Rear tyre of a robot mower that works on fine turf, in wet grass and on slopes of 20°.
- It is bonded on a glass-filled nylon rim. The rim's seat is a cone, 368.6 mm across at the edge next to the twin tyre and 372 mm across 97 mm further out.
- Rolling diameter 400 mm.
- The twin tyre's side must stay 10 mm away, so this one starts 5 mm from the plane between them. It may reach 110 mm from that plane.
- Load 475 N, with a drive torque of up to 40 N m.
- It must grip without cutting the turf, and run smoothly on paths.
- No air, since thorns and blade splinters lie about.
- 1600 a year.

With no air inside, the tyre is a solid band of natural rubber, pressed and cured in a mould. It is 100 mm wide and 8 to 10 mm thick under the tread, and its bore follows the rim's cone.

Grip comes from lugs 6 mm high. They taper from 14 mm at the root to 9 mm at the tip, so they are blunt and release mud.

There are three rows of 26. Lugs in one row are nearly 14° apart, which would rumble on a path. Each row is turned 4.4° from the next, so a new lug lands about every 4 to 5°. The middle row cannot be drawn sideways out of the mould, so four segments form it.

The bond is lightly loaded. Forty newton metres at 185 mm is 216 N on more than 110,000 mm², or 0.002 MPa.

CAD program (CadQuery, mm):

```python
"""Tyre."""

import cadquery as cq

WHEEL_D, TREAD_D, TREAD_W, TREAD_FROM, LUGS, LUG_STEP, LUG = 400, 388, 100, 5, 26, 4.4, (14, 9)
RIM_R = (184.3, 186)
RIM_MOUTH = 102


def rim_radius(z):
    return RIM_R[0] + (RIM_R[1] - RIM_R[0]) * (z - TREAD_FROM) / (RIM_MOUTH - TREAD_FROM)


row, end = TREAD_W / 3, TREAD_FROM + TREAD_W
lug = (
    cq.Workplane("XY")
    .polyline([
        (TREAD_D / 2 - 1, -LUG[0] / 2),
        (WHEEL_D / 2 - 0.05, -LUG[1] / 2),
        (WHEEL_D / 2 - 0.05, LUG[1] / 2),
        (TREAD_D / 2 - 1, LUG[0] / 2),
    ])
    .close()
    .extrude(row)
    .val()
)

tyre = (
    cq.Workplane("XZ")
    .polyline([
        (RIM_R[0], TREAD_FROM),
        (TREAD_D / 2, TREAD_FROM),
        (TREAD_D / 2, end),
        (rim_radius(end) + 0.1, end),
    ])
    .close()
    .revolve(360, (0, 0), (0, 1))
)
for k in range(3):
    lugs = (
        cq.Workplane("XY", origin=(0, 0, TREAD_FROM + k * row))
        .polarArray(0, 180 + (k - 1) * LUG_STEP, 360, LUGS)
        .eachpoint(lambda loc: lug.moved(loc), useLocalCoordinates=True)
    )
    tyre = tyre.union(lugs)

result = tyre
```
